This part closes the drive end of a servo motor, carries its front bearing and bolts the motor to a machine. Sizes are in mm from the machine's face, rearward positive.

- Machine: 192 square plate, 130 H7 register at least 5 deep, four M12 on a 215 circle. The screws go in from behind, with 20 washers.
- Shaft: 40 across. Hubs turn against its shoulder at 0.
- Lip seal 40 x 62 x 7, from 2 to 9.
- Bearing 90 outside, from 15 to 38, free to slide. Ahead of it lie a wave spring, 3 high when loaded, and a 0.5 shim.
- Housing: face at 18, bore 172 and 11 deep, four M8 threads at (±77.8, ±54.5), a 4 mm dowel at (53.3, 76.2), and an O-ring 168 x 2.
- Loads: 3.55 kN radial at the bearing and 187 N m into the machine.
- IP65, -20 to 40 °C outside.
- 3,000 a year.

The plate must pass 187 N m from four M8 screws to four M12 screws. An 18 mm solid flange leaves 9.5 mm under the sunk M8 heads. A solid 18 mm is too thick to die-cast soundly, so the part is sand-cast in A356 and machined wherever it mates.

Elsewhere the metal thins to a 9 mm web, stiffened by eight ribs on each side. The bearing's hub has a 7 mm wall. Its seat is bored to the middle of H7, so that the outer ring can slide, and its floor at 11.5 mm leaves room for shim and spring.

The seal's boss stops 1.5 mm behind the shaft's shoulder, so a hub turns free of it. The 171.92 mm spigot centres in the housing with 0.08 mm of play and carries the O-ring in a groove. Spot faces 21 mm across give the M12 washers a flat seat.

The model, in CadQuery:

```python
"""Front shield."""

from math import cos, hypot, radians, sin, tan
import cadquery as cq

SLIP = 0.08  # clearance of pilots, on the diameter
H7 = 0.02
SAND_STOCK = 2
LEAD = 0.5  # lead-in chamfer
EDGE_BREAK = 0.3  # on cut edges that a hand meets
CLEARANCE = {2.5: 2.9, 3: 3.4, 4: 4.5, 5: 5.5, 8: 9}
DRILL_POINT = 140
FLANGE, FLANGE_T, FLANGE_CORNER_D, FLANGE_CORNER_R, FLANGE_EDGE = 192, 18, 245, 3, 0.6
PILOT_D, PILOT_H, PILOT_BORE = 130, 4, 118
MOUNT_PCD, MOUNT_HOLE, MOUNT_CHAMFER = 215, 14, 0.2
MOUNT_SPOT_D, MOUNT_SPOT = 21, 0.5  # for ISO 4762 M12 on ISO 7092 washers, 20 across: 150 mm2, 220 MPa at 33 kN
SEAL_FACE_X = 1.5  # the seal's boss stands back, so that a hub on the shaft's shoulder turns free
SEAL_D = 62
SEAL_SEAT = 9
SEAL_LIP_D = 56
FRONT_BEARING = (40, 90, 23)  # 6308
FRONT_FLOOR_X = 11.5
FRONT_HUB_D, FRONT_HUB_X, SEAL_HUB_D = 104, 39, 75
FRONT_RECESS_X, FRONT_WEB_X, FRONT_PARTING = 5, 14, FLANGE_T / 2
RIBS, FRONT_RIB_T = 8, 6
SPIGOT_D = 172
SPIGOT_BORE = 162
SPIGOT_L = 10
SPIGOT_GROOVE_D = 168.8
SPIGOT_GROOVE_W = 2.65
SPIGOT_GROOVE_AT = 4
TIE_R = 95
TIE_ANGLE = 35
TIE_M = 8
TIE_SINK_D, TIE_SINK = 15, 8.5
DOWEL_R = 93
DOWEL_ANGLE = 55
DOWEL_DEPTH = 7
DOWEL_HOLE = 4.3


def polar(r, angle):
    return r * cos(radians(angle)), r * sin(radians(angle))


def square(r, first=45):
    """Four places on a circle."""
    return [polar(r, first + 90 * k) for k in range(4)]


def mirrored(r, angle):
    """Four places on a circle, symmetric about both axes."""
    return [polar(r, a) for a in (angle, 180 - angle, 180 + angle, -angle)]


TIES = mirrored(TIE_R, TIE_ANGLE)
SMALL_EARS = mirrored(DOWEL_R, DOWEL_ANGLE)
DOWEL = SMALL_EARS[0]
MOUNTS = square(MOUNT_PCD / 2)


def half_section(*points):
    """The half section of a round piece, from (radius, z) or (radius, z, corner radius)."""
    section = cq.Sketch().polygon([p[:2] for p in (*points, points[0])])
    for r, z, *corner in points:
        if corner:
            section = section.vertices(cq.selectors.NearestToPointSelector((r, z, 0))).fillet(corner[0]).reset()
    return cq.Workplane("XZ").placeSketch(section)


def point_length(d):
    return d / 2 / tan(radians(DRILL_POINT / 2))


def blind_hole(d, depth):
    """A drilled hole from z = 0 down."""
    return half_section((0, 0), (d / 2, 0), (d / 2, -depth), (0, -depth - point_length(d))).revolve()


def facing(z, way=1):
    """A face at z that looks along +z or -z; x and y of places on it stay the piece's, if they are symmetric."""
    return cq.Workplane(cq.Plane(origin=(0, 0, z), xDir=(1, 0, 0), normal=(0, 0, way)))


def spigot_outline(face, way):
    """The turned spigot with its O-ring groove, from the shield's face to its end."""
    r, root, near = (SPIGOT_D - SLIP) / 2, SPIGOT_GROOVE_D / 2, SPIGOT_GROOVE_AT
    far = near + SPIGOT_GROOVE_W
    return [(x, face + way * z) for x, z in [(r, 0), (r, near), (root, near), (root, far), (r, far), (r, SPIGOT_L - 1), (r - 1, SPIGOT_L)]]


def front_shield_casting():
    """Sand-cast, as the solid flange is too thick for a die; the wall grows from the hub out to the risers."""
    lip, seal_hub, seat, hub = SEAL_LIP_D / 2 - SAND_STOCK, SEAL_HUB_D / 2, FRONT_BEARING[1] / 2 - SAND_STOCK, FRONT_HUB_D / 2
    pilot, recess, spigot, room = PILOT_D / 2 + SAND_STOCK, PILOT_BORE / 2, SPIGOT_D / 2 + SAND_STOCK, SPIGOT_BORE / 2
    floor, back, end = FRONT_FLOOR_X + SAND_STOCK, FLANGE_T + SAND_STOCK, FLANGE_T + SPIGOT_L
    flange = (
        cq.Workplane("XY", origin=(0, 0, -SAND_STOCK))
        .rect(FLANGE, FLANGE)
        .extrude(back + SAND_STOCK)
        .intersect(cq.Workplane("XY").circle(FLANGE_CORNER_D / 2).extrude(2 * FLANGE_T, both=True))
        .edges("|Z")
        .fillet(FLANGE_CORNER_R)
        .cut(cq.Workplane("XY").circle(room + 2).extrude(2 * FLANGE_T, both=True))
    )
    wall = half_section(
        (lip, FRONT_PARTING), (lip + 0.4, 0), (seal_hub, 0, 1), (seal_hub + 0.4, FRONT_RECESS_X, 3), (recess - 0.5, FRONT_RECESS_X, 3), (recess, -PILOT_H, 1),
        (pilot - 2, -PILOT_H), (pilot + 1, -SAND_STOCK, 3), (spigot + 4, -SAND_STOCK), (spigot + 4, back), (spigot + 0.2, back, 3), (spigot - 0.2, end), (room, end),
        (room - 0.6, FRONT_WEB_X, 3), (hub + 1, FRONT_WEB_X, 3), (hub, FRONT_HUB_X), (seat + 0.4, FRONT_HUB_X), (seat - 0.5, floor, 3), (lip + 0.3, floor)).revolve()
    front_ribs = (
        cq.Workplane("XY", origin=(0, 0, FRONT_RECESS_X + 1))
        .polarArray((seal_hub + recess) / 2, 0, 360, RIBS)
        .rect(recess - seal_hub + 5, FRONT_RIB_T)
        .extrude(SEAL_FACE_X - FRONT_RECESS_X - 0.5, taper=5)
    )
    back_ribs = (
        cq.Workplane("XY", origin=(0, 0, FRONT_WEB_X - 1))
        .polarArray((hub + room) / 2, 180 / RIBS, 360, RIBS)
        .rect(room - hub + 4, FRONT_RIB_T)
        .extrude(end - FRONT_WEB_X - 2, taper=2)
    )
    return flange.union(wall).union(front_ribs).union(back_ribs)


def front_shield_bore():
    """The bearing seat, the lip, the seal seat and the face of its boss, from the hub's end to the front."""
    seat, lip, seal = (FRONT_BEARING[1] + H7) / 2, SEAL_LIP_D / 2, SEAL_D / 2
    return [(seat + 1, FRONT_HUB_X), (seat, FRONT_HUB_X - 1), (seat, FRONT_FLOOR_X), (lip, FRONT_FLOOR_X), (lip, SEAL_SEAT), (seal, SEAL_SEAT),
            (seal, SEAL_FACE_X + 1), (seal + 0.4, SEAL_FACE_X), (SEAL_HUB_D / 2 + 1, SEAL_FACE_X), (SEAL_HUB_D / 2 + 1, -1)]


out, pilot = FLANGE_CORNER_D / 2 + 1, PILOT_D / 2
shield = (
    front_shield_casting()
    .cut(half_section((pilot - LEAD, -PILOT_H), (pilot, LEAD - PILOT_H), (pilot, 0), (out, 0), (out, -PILOT_H)).revolve())
    .cut(half_section(*spigot_outline(FLANGE_T, 1), (out, FLANGE_T + SPIGOT_L), (out, FLANGE_T)).revolve())
    .cut(half_section((0, FRONT_HUB_X), *front_shield_bore(), (0, -1)).revolve())
)

# the flange's outline, front and back
shield = (
    shield.edges("not |Z")
    .filter(lambda e: hypot(e.Center().x, e.Center().y) > FLANGE / 2 - 1)
    .chamfer(FLANGE_EDGE)
)

shield = (
    shield.copyWorkplane(facing(FLANGE_T))
    .pushPoints(MOUNTS)
    .hole(MOUNT_SPOT_D, MOUNT_SPOT)
    .copyWorkplane(facing(FLANGE_T - MOUNT_SPOT))
    .pushPoints(MOUNTS)
    .cskHole(MOUNT_HOLE, MOUNT_HOLE + 2 * MOUNT_CHAMFER, 90)
    .cut(blind_hole(DOWEL_HOLE, DOWEL_DEPTH).translate((*DOWEL, FLANGE_T)))
    .copyWorkplane(facing(0, -1))
    .pushPoints(TIES)
    .cboreHole(CLEARANCE[TIE_M], TIE_SINK_D, TIE_SINK)
)

# mouths of holes, as (z, diameter)
MOUTHS = [(FLANGE_T, MOUNT_SPOT_D), (0, TIE_SINK_D), (0, MOUNT_HOLE)]
result = (
    shield.edges("%CIRCLE")
    .filter(lambda e: (round(e.Center().z, 3), round(2 * e.radius(), 3)) in MOUTHS)
    .chamfer(EDGE_BREAK)
)
```
